Fixed vanes stand between the close-set rotor rows at the outlet of a turbomolecular pump. They pass gas on and hinder its return. The rotor is already in one piece when they go in, so they must enter from the side.

- Datum: the fixed row's face toward the outlet.
- Rotor hub inside the row: 34 mm across.
- Rotor blades: 76 to 103 mm across, slanted at 14°. One row ends 2.5 mm before the datum; the next begins 1 mm after it.
- Spacer rings clamp the row's rim between 104 and 107.9 mm diameter, inside a 108 mm recess, with 280 N. The gap for the rim is 0.5 mm.
- High vacuum, warm, no lubricant; rotor heat must flow out through the rim.
- Seven rows per pump, 1,500 pumps a year.

Side entry means half discs, and 21,000 a year suits a stamping die. One piece of 0.5 mm sheet gives rim, spokes and 24 vanes. 5052-H32 takes the 0.5 mm inside bend without cracking and conducts heat to the rim.

Each vane is slit free on three sides and bent up 17° from its spoke, opposite to the rotor's slant. It rises to 1.75 mm from the datum face, which leaves 0.75 mm to the rotor row before it. The flat face keeps 1 mm to the row after.

Vanes reach from 38 to 51 mm radius, across nearly the whole blade length. Outside them a flat rim runs to 107.8 mm diameter for the spacers to clamp. Spokes 1.8 mm wide, 0.8 mm at the split, tie it to the inner web. The 35.2 mm bore clears the hub by 0.6 mm.

Each half stops 0.1 mm short of the centre line, so the pair never jams edge to edge.

CAD program (CadQuery, mm):

```python
"""Outlet stator half."""

from math import radians, sqrt, tan
import cadquery as cq

ROOT_D, VANES, VANE_ANGLE = 76, 48, 17
SHEET, STATOR_D, STATOR_BORE, STATOR_SPLIT = 0.5, 107.8, 35.2, 0.1
VANE_TIP_R, SPOKE, SLIT, VANE_BEND_R, BEND_K = 51, 1.8, 0.5, 0.5, 0.38


def vane_outline(margin=0):
    """A vane in the flat, from the edge of its spoke on +x to the slit before the next; margin widens it by the slit."""
    pitch, corners = 360 / VANES, []
    radii = (ROOT_D / 2 - margin, VANE_TIP_R + margin)
    for angle, offset, order in ((0, SPOKE / 2, radii), (pitch, margin - SLIT - SPOKE / 2, radii[::-1])):
        slope = tan(radians(angle))
        corners += [(x, x * slope + offset * sqrt(1 + slope ** 2)) for x in order]
    return corners


bend_allowance = radians(VANE_ANGLE) * (VANE_BEND_R + BEND_K * SHEET)

root, tip, free_tip, free_root = vane_outline()
hinge_z = SHEET + VANE_BEND_R
flap = (
    cq.Workplane("XY")
    .polyline([root, tip] + [(x, y - bend_allowance) for x, y in (free_tip, free_root)])
    .close()
    .extrude(SHEET)
    .rotate((0, SPOKE / 2, hinge_z), (1, SPOKE / 2, hinge_z), VANE_ANGLE)
)
vane = (
    cq.Workplane("XZ", origin=(0, SPOKE / 2, 0))
    .polyline([(root[0], 0), (tip[0], 0), (tip[0], SHEET), (root[0], SHEET)])
    .close()
    .revolve(VANE_ANGLE, (0, hinge_z), (1, hinge_z))
    .union(flap)
)

window = cq.Workplane("XY").polyline(vane_outline(SLIT)).close().extrude(SHEET)
half = (
    cq.Workplane("XY")
    .circle(STATOR_D / 2)
    .circle(STATOR_BORE / 2)
    .extrude(SHEET)
    .intersect(
        cq.Workplane("XY", origin=(0, STATOR_SPLIT, 0))
        .box(2 * STATOR_D, STATOR_D, SHEET, centered=(True, False, False))
    )
)
for i in range(VANES // 2):
    angle = i * 360 / VANES
    half = half.cut(window.rotate((0, 0, 0), (0, 0, 1), angle))
    half = half.union(vane.rotate((0, 0, 0), (0, 0, 1), angle))

result = half
```
